- The firmly driven wheel of a floor robot. It also helps to keep its axle in place endways.
- Datum: axle axis and the wheel's middle plane.
- Axle: steel, 2 mm, knurled.
- Inboard: a gear's hub, 4.4 mm in diameter, ends 6.68 mm from the middle plane, and this wheel must stop against it. That hub comes through a 5 mm hole in an acetal wall whose near face is 6.88 mm away. The wheel must not pass the hole. While the gear drives, its teeth push the axle outboard.
- Outboard: a bearing cheek at 4.25 mm.
- Tyre: soft, 24 mm outside and 6 wide, 19.4 mm inside before stretching, with a groove 0.5 mm deep round its middle.
- Load: up to 52 N from above. Torque up to 66 mN m if the wheel is jammed.
- Lint and hair about, no grease.
- 60,000 wheels a year.

Torque has to pass from a 2 mm axle into plastic, so the hub gets the length. It is 9.7 mm long with a 1.92 mm bore, pressed over the knurl. A jammed wheel puts 66 N on the axle's surface. Between its lead-ins the bore grips over 9.1 mm. Spread over 57 mm² that is 1.2 MPa, modest for acetal.

The long side of the hub runs inboard to the gear's hub, which stops the press. At 6.4 mm across it can't enter the wall's 5 mm hole, and with 0.2 mm between them it holds the axle from sliding inward. Both are acetal, a pair that wears and squeaks if it runs dry under load. But the gear's teeth push the axle outboard as it drives, so the hub meets the wall only when a push from the side overcomes them. Outboard the hub ends 1.25 mm short of the cheek.

The rim is 20 mm across, so the 19.4 mm tyre sits stretched. A ridge 0.5 mm high fills the tyre's groove and keeps it from walking off. The mould parts and is gated on that ridge, under the tyre.

Rim and web are both 1.5 mm thick. The web is a closed disc, with no spokes to wind up hair.

The part in FreeCAD (millimetres):

```python
"""Fixed wheel."""

import FreeCAD as App
import Part
from FreeCAD import Vector

WALL = 1.5
LEAD_IN = 0.3
FACE_MODULE = 0.6
SHIFT, PINION_ADDENDUM = 0.3, 0.9  # pinions are shifted out and wheels in, in modules
PINION_TEETH = 10
CROWN_CLEARANCE = 0.25
CROWN_PLAY = 0.2  # between this wheel's hub and the wall
DISC_T = 1.3
PRESS_D = 1.92
WHEEL_W = 6
TRACK = 28
RIM_D = 20
RIDGE_H = 0.5
RIDGE_W = 1.6
WHEEL_HUB_D = 6.4
THRUST_H = 0.3


def turned(points):
    """A profile of (radius, height) points, revolved about z."""
    corners = [Vector(r, 0, z) for r, z in points]
    face = Part.Face(Part.makePolygon(corners + corners[:1]))
    return face.revolve(Vector(0, 0, 0), Vector(0, 0, 1), 360)


def tip_r(teeth, shift, module):
    return module * (teeth / 2 + shift + (PINION_ADDENDUM if shift > 0 else 1))


CROWN_ROOT = tip_r(PINION_TEETH, SHIFT, FACE_MODULE) + CROWN_CLEARANCE  # from a pinion's axis to the root plane of its crown gear
PARTITION_X = CROWN_ROOT + DISC_T + THRUST_H + 0.05  # the cage's wall between crown and fixed wheel locates the axle
FIXED_HUB_X = PARTITION_X + WALL + CROWN_PLAY


def spoked_profile(rim_r, width, hub_d, hole_d, hub_in, hub_out, tread):
    """Hub, central web and rim; tread gives the points of the outside from -z to +z."""
    hub, inside, web, hole = hub_d / 2, rim_r - WALL, WALL / 2, hole_d / 2
    return [(hole + LEAD_IN, -hub_in), (hub, -hub_in), (hub + 0.1, -web), (inside - 0.1, -web), (inside, -width / 2), *tread,
            (inside, width / 2), (inside - 0.1, web), (hub + 0.1, web), (hub, hub_out), (hole + LEAD_IN, hub_out), (hole, hub_out - LEAD_IN), (hole, LEAD_IN - hub_in)]


def tyre_seat(d):
    """The rim with the ridge that keeps the tyre on."""
    r, edge = d / 2, WHEEL_W / 2
    return [(r, -edge), (r, -RIDGE_W / 2 - RIDGE_H), (r + RIDGE_H, -RIDGE_W / 2), (r + RIDGE_H, RIDGE_W / 2), (r, RIDGE_W / 2 + RIDGE_H), (r, edge)]


wheel = turned(spoked_profile(RIM_D / 2, WHEEL_W, WHEEL_HUB_D, PRESS_D, TRACK / 2 - FIXED_HUB_X, WHEEL_W / 2, tyre_seat(RIM_D)))

result = wheel
Part.show(result)
```
